Design the top beam along each side of a four-post lifting gantry. It carries one end of the lift shaft.

Datum: the middle of the beam's length, and the outer faces of the posts. The posts are 120 mm square with their inner faces 760 mm either way from the middle. The beam's outer side is flush with theirs. Its top is level with the post tops; its underside, 100 mm lower, is where the carriage's steel stops land and where two vertical guides are welded, 570 mm either way and centred 30 mm in from the outer faces.

A bearing stand sits on top, 51 mm off the middle, and brings 1,950 N down and up to 1,600 N lengthwise, at the shaft 98 mm above the beam. A bearer for the lift motor, 40 mm wide and 80 high, is welded to the inner side, level with the top and 270 mm off the middle the other way; it brings up to 1,200 N down. A lift chain 21 mm wide hangs with its centre 115 mm in from the outer faces and must run clear.

240 a year, for a small welding shop.

The chain's near side is 115 - 10.5 = 104.5 mm from the outer face, so a 100 mm wide beam clears it by 4.5. The height between the top and the stop face is also 100, which points to square tube.

As a simple beam over 1,520 mm, 1,950 N at the middle gives 741 N m. The motor bearer's 1,200 N, 490 mm from a post, adds 294 N m there, and the lengthwise 1,600 N, 148 mm above the beam's axis, adds 118. A 100 x 100 x 3 tube has a section modulus of about 35,400 mm³, so with these 1,153 N m and the lengthwise push it sees 34 MPa, and it sags 0.6 mm. The guides below support it further. A closed section also takes the twist from loads that are off its centreline.

S235 tube is sawn square to 1,520 mm and welded between the posts, with fillets on the underside and the inner side. The top is level with the post ends, so its seam is a butt weld. The outer wall meets the posts' rounded corners, which leave a groove up to 6 mm wide; it is filled with weld. It has no holes: everything on it is welded, because a 3 mm wall is too thin to thread for bearing bolts.

CAD program (CadQuery, mm):

```python
"""Side beam, along z from one end, with the middle of its section on the axis.

The middle of its length is at z = 760, and the posts' outer faces are 50 mm from the axis.
"""

import cadquery as cq

POST_TUBE_H = 120
BEAM_TUBE_W, BEAM_TUBE_H, BEAM_TUBE_WALL, BEAM_TUBE_R = 100, 100, 3, 6
LENGTH = 1760
END_Y = LENGTH / 2
IN_Y = END_Y - POST_TUBE_H
length = 2 * IN_Y

outer = cq.Workplane("XY").rect(BEAM_TUBE_W, BEAM_TUBE_H).extrude(length).edges("|Z").fillet(BEAM_TUBE_R)
bore = (
    cq.Workplane("XY")
    .rect(BEAM_TUBE_W - 2 * BEAM_TUBE_WALL, BEAM_TUBE_H - 2 * BEAM_TUBE_WALL)
    .extrude(length)
    .edges("|Z")
    .fillet(BEAM_TUBE_R - BEAM_TUBE_WALL)
)

result = outer.cut(bore)
```
